Moving plate of a spring-applied motor brake, 20,000 a year. Springs push it forward on a friction disc; an electromagnet pulls it back by 0.15 mm.

The magnet's inner pole runs from 8 to 25 mm across and its outer pole from 40 to 51. It works at about 1.36 T on the inner pole's face. Nine springs of 24 N press on the plate at a radius of 22.5. On the other side the friction ring runs from 34 to 40.4 across.

Three fixed posts, 4 mm across, stand at 0°, 120° and 240° on the same 22.5 radius. They guide the plate and keep it from turning under 1.8 N m, with no more than 0.3° of rocking. A shaft with a 12 mm retaining clip turns in the middle. The housing's bore is 51.5. Distance from pole to disc, with the brake shut, is 3.95, and the gap must repeat within a few hundredths. Expect lining dust.

The plate closes the magnet's circuit, so it is low-carbon steel, DC01, and as thick as the space allows: 3.95 less the 0.15 gap gives 3.8. At the inner pole's edge that is π × 25 × 3.8 = 298 mm² for the flux of about 358 mm² of pole face, or some 1.6 T. A thinner plate would choke the pull.

A flat ring suits blanking in a compound die, outside and bore in one stroke. The guide holes can't be pierced with them: they leave 25.5 − 22.5 − 2.05 = 0.95 mm to the edge, and a die wall that thin would break in steel of some 4 mm. They are drilled afterwards in a jig. Both faces are then ground, because the thickness sets the gap directly, and phosphated; zinc would spoil the friction face.

The outside is 51, which covers the outer pole and clears the housing by 0.25 a side. The bore is 13, so the 12 mm clip turns free.

The guide holes are reamed to 4.1. The 0.1 of play lets the plate slide and rocks it by 0.1 / 22.5, or 0.25°. The 1.8 N m puts about 27 N on each post.

The part in FreeCAD (millimetres):

```python
"""Armature."""

import FreeCAD as App
import Part
from FreeCAD import Vector
from math import cos, radians, sin

ARMATURE_BORE = 13
ARMATURE_T = 3.8
PLATE_D = 51
BOLT_CIRCLE_R = 22.5
GUIDE_D = 4.1


def polar(r, angle):
    return r * cos(radians(angle)), r * sin(radians(angle))


SPACERS = [polar(BOLT_CIRCLE_R, a) for a in range(0, 360, 120)]


def ring(bore, outside, start, end):
    base = Vector(0, 0, start)
    disc = Part.makeCylinder(outside / 2, end - start, base)
    return disc.cut(Part.makeCylinder(bore / 2, end - start, base))


armature = ring(ARMATURE_BORE, PLATE_D, 0, ARMATURE_T)
holes = [Part.makeCylinder(GUIDE_D / 2, ARMATURE_T + 2, Vector(x, y, -1)) for x, y in SPACERS]
armature = armature.cut(holes)

result = armature
Part.show(result)
```
